Smell must not leave a waste bag through the gap round its flap. The flap's flat underside measures 184 x 272 mm and closes downward into a funnel whose walls slope at 45 degrees. With the flap's underside as datum, the funnel is 192.2 x 280.2 mm wide 1.4 mm below it, with corners of 18 mm radius, and grows 2 mm wider for each millimetre up. The motor can press with only about 2 N at the flap's far edge, and the flap may sit a few tenths out of place. Expect damp, ammonia and litter dust, and several openings a day for five years. Please design the seal that goes on the flap; 60,000 are needed a year.

With 2 N to spend on a gap nearly a metre round, a squeezed cord is out of the question. I use a thin lip that only bends. It is 0.6 mm thick and reaches 9.2 mm out from its root. Its edge is 0.6 mm larger all round than the funnel at that level, so the slope turns it back by that much. Taking the rubber at 4 MPa, this needs about 0.2 N in all, and the lip follows a flap that sits slightly askew.

The root is a band 2.5 mm wide and 1.4 mm thick, glued under the flap. The lip leaves it at its lower side, so 0.8 mm stays free above for the lip to bend into.

EPDM stands damp and ammonia. The ring is compression moulded in one piece, with no joint to leak.

The model, in CadQuery:

```python
"""Door seal. A root under the door at z = 0, and a thin lip whose edge the funnel's slope bends back by 0.6."""

import cadquery as cq

MOUTH_X, MOUTH_HALF, MOUTH_R = (551, 739), 138, 16
RING_COVER_Z = 284
FUNNEL_OUT = 14.5
DOOR_Z = 273


def mouth(t, z0, z1):
    """The bag's mouth, t further out."""
    x0, x1 = MOUTH_X
    return (
        cq.Workplane("XY", origin=((x0 + x1) / 2, 0, z0))
        .rect(x1 - x0 + 2 * t, 2 * (MOUTH_HALF + t))
        .extrude(z1 - z0)
        .edges("|Z")
        .fillet(MOUTH_R + t)
    )


def ring(inner, outer, z0, z1):
    return mouth(outer, z0, z1).cut(mouth(inner, z0, z1))


root = ring(-9, -6.5, -1.4, 0)
lip = ring(-7, FUNNEL_OUT - (RING_COVER_Z - DOOR_Z + 1.4) + 0.6, -1.4, -0.8)

result = root.union(lip)
```
